Outer body of a robot's tool flange, which houses a force sensor. Distances run back from the tool face; angles are about its axis.

- Wrist: a 74 mm spigot with twelve radial M4 threads at 55.3, seam centre at 55.55, under a cover band 10 mm wide and 86 mm in bore.
- Sensor disc: 81.8 mm across, rear face at 24. Six M4 screws from the wrist side and two 4 mm dowels at 120° and 240° hold it, all on a 64 mm circle.
- Tool plate: 81.4 mm across, moves slightly with load; its O-ring, at 10.5, seals in an 82 mm bore.
- Circuit board: 71.6 mm across, on three M3 posts on the 64 mm circle, wrist side.
- M8 x 1 socket at 37, angle 0°, with an 11 mm flange.
- 56 N m peak from the drive, and up to 117 N m before the wrist's brake slips; IP54.
- 3,000 a year.

Everything here is round about one axis, so I turn the shell from 6061 tube, 90 mm outside like the wrist. An inner ledge, 7 mm thick, divides it. The sensor lies on one side in an 82 mm bore with a 4 mm wall; the board hangs on the other side in a 74 mm bore, which runs on to receive the spigot.

The ledge's 54 mm opening lets the gauge wires through. It holds the screw holes, the post threads and two reamed dowel holes. These lie 55.4 mm apart, so 56 N m puts about 1,010 N on each, or 42 MPa on 6 mm of pin length. At the brake's 117 N m it is about 2,110 N and 88 MPa, a third of the 275 MPa at which 6061-T6 yields.

At the wrist a collar with a 6 mm wall takes ten counterbored and two countersunk screws, and a drilled dot lines it up. A milled flat, 12 mm high, gives the socket's flange a seat. The part is anodised.

The model, in build123d:

```python
"""Sensor shell. z = 0 is the tool face, and the shell lies below it, with the wrist toward -z."""

from dataclasses import dataclass, replace
from functools import cache
from math import cos, radians, sin, tan
from build123d import *

WRIST_DROP = 119.85
TOOL_REACH = 116.55


@dataclass(frozen=True)
class Size:
    """A joint module. Its axis is z, with the lid toward +z and the output toward -z; the side port points along +x."""

    name: str
    r: float  # barrel and port
    nose: float  # from the port's axis to the output end
    port: float  # from the joint's axis to the port's shoulder
    band: float  # width of a seam
    blend: float
    rim: float  # height of the sloping rim on the axis
    rim_slope: float
    crown: float  # height of the lid on the axis
    crown_slope: float
    crown_edge: float
    post_r: float  # circle of the lid screws
    wall: float
    end_wall: float  # of the port, under its neck or collar
    lid_posts: tuple  # angle and length of the post under each lid screw, on one side of the port
    gear: int  # frame size of the strain wave gear
    gear_r: float
    gear_set: float  # how far the gear lies inside the nose
    gear_h: float  # from the output ring's face to the back of the brim
    race_h: float  # of the gear's outer ring
    brim: float
    shield: float
    ring_r: float  # toothed output ring
    flex_r: float
    wave_h: float
    cam_h: float  # of the wave generator's hub
    cam_clip: tuple  # DIN 471, ahead of that hub: groove diameter, thickness
    gear_screws: tuple  # thread, length, circle radius, count
    out_screws: tuple  # thread, length, circle radius
    tube_seat: float  # how deep the cable tube is pressed into the output flange
    stator: tuple  # outside radius, bore radius, stack
    end_turns: tuple  # how far the windings stand over the stack, at the leads' end and at the gear's
    rotor_recess: float  # in each face, between hub and yoke
    seat: float  # face that the rear plate lies on
    plate: float
    bearing: tuple  # number, bore, outside, width
    snap: tuple  # the rear bearing's snap ring: groove diameter, thickness, width
    preload: tuple  # the front bearing's wave washer: waves, thickness
    shaft_bore: float
    seal_d: float
    clip: tuple  # DIN 471: groove diameter, thickness
    pin_r: float  # from the axis to the brake pin
    pin_angle: float
    lead_angle: float  # where the motor's leads come up
    drop: tuple  # x and y where the port's wires turn down past the board's edge
    clamp: tuple  # flange radius, screw radius, thread, length; none where radial screws hold the seam
    disc: tuple  # the brake's disc spring: thickness, free and fitted height
    set_slant: float  # of the brake hub's set screw, whose key passes under the star and over the rim
    speed: int  # degrees a second

    gear_z = property(lambda s: s.gear_set - s.nose)
    shield_z = property(lambda s: s.gear_z + s.gear_h)
    brim_z = property(lambda s: s.shield_z - s.brim)
    race_z = property(lambda s: s.brim_z - s.race_h)
    shoulder_z = property(lambda s: s.shield_z + s.shield)
    wave_z = property(lambda s: s.gear_z + PILOT + 1.5)
    cam_z = property(lambda s: s.wave_z + s.wave_h - s.cam_h)
    cam_clip_z = property(lambda s: s.cam_z - SNAP_PLAY - s.cam_clip[1])
    stack_top = property(lambda s: s.seat - 2 - s.end_turns[0])
    plate_top = property(lambda s: s.seat + s.plate)
    pocket_z = property(lambda s: s.plate_top - 1.5)
    rear_z = property(lambda s: s.pocket_z - s.bearing[3])
    snap_z = property(lambda s: s.rear_z - SNAP_PLAY - s.snap[1])
    front_z = property(lambda s: s.gear_z + PILOT - s.bearing[3])
    board_top = property(lambda s: s.plate_top + PAD_H + BOARD_T)
    board_r = property(lambda s: s.post_r + 3.8)
    lead_r = property(lambda s: s.stator[0] - 7)
    posts = property(lambda s: {side * angle % 360: length for angle, length in s.lid_posts for side in (1, -1)})
    tie_angle = property(lambda s: SOCKETS[s.name]["tube power"][0])
    seam_z = property(lambda s: -s.nose - s.band / 2)
    seam_x = property(lambda s: s.port + s.band / 2)
    seat_r = property(lambda s: s.r - 2)  # what the wear ring and flat ring lie on
    spigot_r = property(lambda s: s.r - 8)
    neck_r = property(lambda s: s.clamp[0] - VEE_DEPTH)
    throat_r = property(lambda s: s.neck_r - 6 if s.clamp else s.spigot_r)
    flange_end = property(lambda s: s.seam_z if s.clamp else s.seam_z - s.band / 2)
    tube_z = property(lambda s: s.front_z - PRELOAD_H - s.tube_seat)
    boss_z = property(lambda s: s.tube_z - TUBE_LIP)


SMALL = Size("Small", r=45, nose=56, port=WRIST_DROP - 66, band=10, blend=10, rim=32, rim_slope=22, crown=56, crown_slope=6, crown_edge=9, post_r=37,
             wall=3.5, end_wall=3.5, lid_posts=((60, 20), (180, 14)),
             gear=17, gear_r=40, gear_set=2, gear_h=26.5, race_h=14, brim=2.5, shield=2, ring_r=30, flex_r=22, wave_h=9, cam_h=7.5, cam_clip=(19, 1.2),
             gear_screws=(3, 25, 37, 12), out_screws=(3, 12, 27), tube_seat=7, stator=(34, 20, 12), end_turns=(4.5, 4.5), rotor_recess=0, seat=-1, plate=4,
             bearing=(6803, 17, 26, 5), snap=(27, 1.2, 1.75), preload=(3, 0.3), shaft_bore=13, seal_d=28, clip=(21, 1.2), pin_r=29.5, pin_angle=135, lead_angle=200, drop=(47.5, -6),
             clamp=(), disc=(0.4, 1.1, 0.65), set_slant=12, speed=180)
LEAD = 0.5
PILOT = 2
PRELOAD_H = 1
SNAP_PLAY = 0.05
TUBE_LIP = 1
PAD_H = 3
BOARD_T = 1.6
SOCKETS = {"Medium": {"tube power": (1, "Power plug"), "port power": (-26, "Power plug"), "tube bus": (43, "Two-way plug"), "port bus": (-46, "Two-way plug"),
                      "motor reader": (91, "Six-way plug"), "output reader": (109, "Six-way plug"), "brake": (161, "Two-way plug"), "motor": (240, "Motor plug")},
           "Large": {"tube power": (10, "Power plug"), "port power": (-11, "Power plug"), "tube bus": (44, "Two-way plug"), "port bus": (-22, "Two-way plug"),
                     "motor reader": (102, "Six-way plug"), "output reader": (116, "Six-way plug"), "brake": (168, "Two-way plug"), "motor": (240, "Large motor plug")}}
SOCKETS["Small"] = {**SOCKETS["Medium"], "tool feed": (24, "Three-way plug")}
VEE_DEPTH = 3.5
CHEESE_ANGLES, SUNK_ANGLES = range(0, 360, 36), (90, 234)
DOT_ANGLE, DOT_D = 18, 3.3  # collar and spigot each have a drilled dot to line them up by
COLLAR_GAP, SCREW_ROW, CHEESE_SINK, SUNK_SINK = 0.5, -0.25, 3.4, 0.2
SUNK_HEAD, SUNK_EDGE = 7.5, 0.45  # DIN 965 M4
TOOL_SEAM = -TOOL_REACH - SMALL.seam_z
FACE_STEP = 6.5
SPIDER_Z = -24
SPIDER_R = 41
SPIDER_RIM = 27
LEDGE_Z = -31
SPIDER_SCREW_R = 32
TOOL_POST_ANGLES = (60, 180, 300)
SENSOR_PIN = (4, 12)
RIM_PIN_ANGLES = (120, 240)
TOOL_SOCKET_Z, TOOL_FLAT_X, TOOL_FLAT_W = -37, 43.5, 12
PITCH = {2: 0.4, 3: 0.5, 4: 0.7, 5: 0.8, 6: 1, 8: 1.25, 20: 1.5}
CLEAR = {2: 2.4, 3: 3.4, 4: 4.5, 5: 5.5, 6: 6.6, 8: 8.5}
UP, DOWN = (0, 0, 1), (0, 0, -1)
FLIP = Rot(180, 0, 0)


def polar(r, angle, z=0):
    return (r * cos(radians(angle)), r * sin(radians(angle)), z)


def slope(angle):
    return tan(radians(angle))


def section(*corners, plane=Plane.XZ):
    """A sketch through corners (r, z). A third number chamfers that corner, or rounds it if negative."""
    with BuildSketch(plane) as sketch:
        with BuildLine():
            Polyline(*[c[:2] for c in corners], close=True)
        make_face()
        for r, z, size in [c for c in corners if len(c) == 3]:
            corner = sketch.vertices().sort_by_distance((r, z, 0))[0]
            chamfer(corner, size) if size > 0 else fillet(corner, -size)
    return sketch.sketch


@dataclass(frozen=True)
class Bore:
    """A hole from its mouth inward: "clear" and "ream" at size d, "tap" with thread d to that depth, "dot" little more than the drill's point."""

    kind: str
    at: tuple
    way: tuple
    d: float
    depth: float
    through: bool = False
    head: tuple = ()  # counterbore: diameter, depth
    sink: float = 0  # countersink diameter
    sunk: float = 0  # how far the countersink's edge lies under the face
    pitch: float = 0  # if not coarse

    lead = property(lambda h: h.pitch or PITCH[h.d])
    drill = property(lambda h: round(h.d - h.lead, 2) if h.kind == "tap" else h.d - 0.2 * (h.kind == "ream"))
    drilled = property(lambda h: h.depth if h.through or h.kind == "clear" else h.depth + (2 * h.lead if h.kind == "tap" else 0.6))

    def solid(self):
        r, core = self.d / 2, self.drill / 2
        mouth = [(r, 0)]
        if self.head:
            mouth = [(self.head[0] / 2, 0), (self.head[0] / 2, self.head[1]), (r, self.head[1])]
        if self.sink:
            mouth = [(self.sink / 2, 0), (self.sink / 2, self.sunk), (r, self.sunk + self.sink / 2 - r)]
        tip = [(0, self.depth)] if self.drilled == self.depth else [(core, self.depth), (core, self.drilled), (0, self.drilled + core * slope(31 if self.kind == "dot" else 20))]
        outline = Wire.make_polygon([(x, 0, z) for x, z in [(0, 0), *mouth, (r, self.depth), *tip]])
        return Plane(self.at, z_dir=self.way).location * Solid.revolve(Face(outline), 360, Axis.Z)


def on_circle(kind, r, angles, z, way, d, depth, **more):
    return [Bore(kind, polar(r, a, z), way, d, depth, **more) for a in angles]


def inward(kind, r, angles, z, d, depth, **more):
    return [Bore(kind, polar(r, a, z), polar(-1, a), d, depth, **more) for a in angles]


def point(place, p=(0, 0, 0)):
    return tuple((place * Pos(p)).position)


def heading(place, way=UP):
    return tuple(Vector(point(place, way)) - place.position)


def shifted(place, holes):
    return [replace(h, at=point(place, h.at), way=heading(place, h.way)) for h in holes]


def drill(holes):
    add([h.solid() for h in holes], mode=Mode.SUBTRACT)


def evenly(count, first=0):
    return [first + k * 360 / count for k in range(count)]


def collar_holes(s):
    wall = s.seat_r - s.spigot_r + 0.5
    return (inward("clear", s.seat_r, CHEESE_ANGLES, SCREW_ROW, CLEAR[4], wall, head=(7.5, CHEESE_SINK))
            + inward("clear", s.seat_r, SUNK_ANGLES, SCREW_ROW, CLEAR[4], wall, sink=SUNK_HEAD + 0.5, sunk=SUNK_SINK + SUNK_EDGE - 0.25)
            + inward("dot", s.seat_r + LEAD, [DOT_ANGLE], SCREW_ROW, DOT_D, 0.2))


def sensor_shell_section():
    s, shoulder = SMALL, TOOL_SEAM + SMALL.band / 2
    end = TOOL_SEAM - s.band / 2 + COLLAR_GAP
    return section((s.spigot_r, end, LEAD), (s.seat_r, end), (s.seat_r, shoulder), (s.r, shoulder), (s.r, -FACE_STEP - 0.5, 1.5), (SPIDER_R, -FACE_STEP - 0.5, LEAD),
                   (SPIDER_R, SPIDER_Z), (SPIDER_RIM, SPIDER_Z), (SPIDER_RIM, LEDGE_Z), (s.spigot_r, LEDGE_Z))


def sensor_shell_holes():
    return (shifted(Pos(0, 0, TOOL_SEAM) * FLIP, collar_holes(SMALL)) + on_circle("clear", SPIDER_SCREW_R, evenly(6, 30), LEDGE_Z, UP, CLEAR[4], SPIDER_Z - LEDGE_Z)
            + on_circle("tap", SPIDER_SCREW_R, TOOL_POST_ANGLES, LEDGE_Z, UP, 3, SPIDER_Z - LEDGE_Z, through=True)
            + on_circle("ream", SPIDER_SCREW_R, RIM_PIN_ANGLES, SPIDER_Z, DOWN, SENSOR_PIN[0], SPIDER_Z - LEDGE_Z, through=True)
            + inward("tap", TOOL_FLAT_X, [0], TOOL_SOCKET_Z, 8, 7.5, through=True, pitch=1))


@cache
def make_sensor_shell():
    with BuildPart() as shell:
        revolve(Rot(0, 0, 162) * sensor_shell_section(), Axis.Z)
        with BuildSketch(Plane.YZ.offset(TOOL_FLAT_X)):
            with Locations((0, TOOL_SOCKET_Z)):
                Rectangle(SMALL.r, TOOL_FLAT_W)
        extrude(amount=3, mode=Mode.SUBTRACT)
        drill(sensor_shell_holes())
    return shell.part


result = make_sensor_shell()
```
